Four of these heat a griddle plate, so 80,000 a year. Each burns 4 kW of propane and may reach 450 °C.

Datum: the end and axis of the valve's 10 mm nozzle; distances run rearward.
- An air cap with a 25.2 bore fits over the burner's front and centres it on the nozzle. Its two side windows, 14 mm, are at 5. A 3.5 mm tapping screw locks it, also at 5, 24° left of the top.
- A venturi slides in from the front and fills 14 to 43. Its skirt is 23.1 across and is crimped in place.
- A bulkhead at 17 has a window 30 wide, from 14.5 below the axis to 23.5 above.
- The spark comes from the right at 53.
- An M5 screw at 379 holds the rear on a seat 0.8 below the axis. A wall stands at 392.
- The plate lies 111 above the axis, from −80 to 450.

Heat and damp call for stainless steel. I take 25 × 0.8 mm tube in 304: it fits the cap, and its 23.4 mm bore takes the venturi's skirt. It is cut, pressed flat at the tail and pierced.

The mouth starts 8 mm ahead of the nozzle's end. Held only at the tail, the tube grows about 3 mm when hot, and the cap slides on the nozzle. The flat tail is 1.6 mm thick, so it lies on its seat with the tube on the axis, and has a 5.5 mm hole.

Flames leave by 2.2 mm ports, 7 mm apart, in two rows 40° either side of the top. They begin just behind the venturi and run for 301 mm. Six more on top at each end add heat toward the plate's front and rear. Four ports round the tube at 53 mm lead the flame up from the spark.

The 104 ports total 395 mm², about 10 W/mm². Two 14 mm side holes admit air, and a 2.5 mm pilot takes the cap's screw.

The part in CadQuery (millimetres):

```python
"""Burner. The mouth is at z = 0, and x is up."""

from math import pi
import cadquery as cq

CLEAR = {4: 4.5, 5: 5.5, 6: 6.6}  # clearance holes by thread
BURNER_D = 25
BURNER_WALL = 0.8
BURNER_L = 396
TAIL_L = 22
TAIL_HOLE = 387
PORT_D, PORT_FROM, PORT_PITCH, PORT_COUNT, PORT_ANGLE, END_PORTS, SPARK_PORTS = 2.2, 54, 7, 44, 40, 6, (65, 90)
INTAKE_D = 14
INTAKE_AT = 13
SHUTTER_PILOT = 2.5
SHUTTER_T = 0.5
SHUTTER_TURN = 48
SIDES = (-1, 1)


def flat_end(d, wall, length):
    """A tube's end pressed shut, thin along x: round at z = 0, flat from 1.2 d on."""
    wide, run = pi * (d - wall) / 2 + wall, 1.2 * d
    outside = (
        cq.Workplane("XY")
        .slot2D(d + 0.2, d - 0.1, 90)
        .workplane(offset=run)
        .slot2D(wide, 2 * wall, 90)
        .loft(ruled=True)
    )
    tail = cq.Workplane("XY", origin=(0, 0, run)).slot2D(wide, 2 * wall, 90).extrude(length)
    inside = (
        cq.Workplane("XY")
        .slot2D(d - 2 * wall + 0.2, d - 2 * wall - 0.1, 90)
        .workplane(offset=run - 0.4)
        .slot2D(wide - 2 * wall - 0.2, 0.3, 90)
        .loft(ruled=True)
    )
    return outside.union(tail).cut(inside)


def port_places():
    """Two rows of flame ports. A third on top at both ends heats the plate's front and rear, and a ladder leads the flame up from the spark."""
    along = [PORT_FROM + PORT_PITCH * i for i in range(PORT_COUNT)]
    rows = [(z, s * PORT_ANGLE) for z in along for s in SIDES] + [(z, 0) for z in along[:END_PORTS] + along[-END_PORTS:]]
    return rows + [(along[1], a) for a in (-PORT_ANGLE / 2, PORT_ANGLE / 2, *SPARK_PORTS)]


round_to = BURNER_L - TAIL_L - 1.2 * BURNER_D
burner = (
    cq.Workplane("XY")
    .circle(BURNER_D / 2)
    .circle(BURNER_D / 2 - BURNER_WALL)
    .extrude(round_to)
    .union(flat_end(BURNER_D, BURNER_WALL, TAIL_L).translate((0, 0, round_to)))
)

port = cq.Workplane("YZ", origin=(BURNER_D / 2 - 2, 0, 0)).circle(PORT_D / 2).extrude(4.5, both=True).val()
ports = [port.moved(cq.Location((0, 0, z), (0, 0, 1), a)) for z, a in port_places()]
burner = burner.cut(cq.Workplane("XY").newObject(ports))

intake = cq.Workplane("XZ", origin=(0, 0, INTAKE_AT)).circle(INTAKE_D / 2).extrude(BURNER_D, both=True)
shutter_screw = (  # pilot for the air cap's screw, 24° left of the top
    cq.Workplane("YZ", origin=(BURNER_D / 2 + 0.1 + SHUTTER_T, 0, INTAKE_AT))
    .circle(SHUTTER_PILOT / 2)
    .extrude(5, both=True)
    .rotate((0, 0, 0), (0, 0, 1), -SHUTTER_TURN / 2)
)
tail_hole = cq.Workplane("YZ", origin=(0, 0, TAIL_HOLE)).circle(CLEAR[5] / 2).extrude(5, both=True)

result = burner.cut(intake).cut(shutter_screw).cut(tail_hole)
```
